A spraying drone of 38 kg lands on two runners. Design the runner; lengths are from its middle.

- Two moulded tees, each 46 mm long and bored for 19.05 mm, clamp round it at ±62 mm. A 4 mm peg enters from each side at the middle of each tee, to stop it sliding or turning.
- A foam sock is stretched over each end. It has an 18 mm bore 172 mm deep, and is the only thing that touches the ground.
- Landing shock is 5 g, which puts 466 N on each sock, spread along it.
- For footing on uneven ground it should be at least 450 mm long.
- Mud, fertiliser and washing water get inside.

The yearly number is 400.

The tees fix the outside at 19.05 mm, a stock tube size, and the socks stretch over it by 1 mm.

The length follows from what sits on it. Each tee ends 85 mm from the middle; 1 mm of gap and 172 mm of sock bring the end to 258 mm, so the tube is 516 mm long.

The worst bending is at a tee's outer face. There, 466 N acts at the middle of the sock, 87 mm away: 40.5 N m, or 143 MPa with a 1.2 mm wall. 6061-T6 yields at about 240 MPa. A blow on the very tip would double the lever and bend the tube; the foam is there to spread it.

Sawing and a drill jig make the part. Two 4.2 mm holes go right through at ±62 mm, one for each pair of pegs, inside the tees and away from the highest stress. Anodising protects it inside and out.

The part in CadQuery (millimetres):

```python
"""Skid."""

import cadquery as cq

KEY_HOLE = 4.2
LEG_D = 19.05
SKID_WALL = 1.2
LEG_Y = 62
SKID_L = 516


def tube(d, wall, length):
    return cq.Workplane("XY").circle(d / 2).circle(d / 2 - wall).extrude(length)


skid = tube(LEG_D, SKID_WALL, SKID_L).translate((0, 0, -SKID_L / 2))

# for the tees' pegs
key_holes = (
    cq.Workplane("YZ")
    .pushPoints([(0, z) for z in (-LEG_Y, LEG_Y)])
    .circle(KEY_HOLE / 2)
    .extrude(LEG_D, both=True)
)

result = skid.cut(key_holes)
```
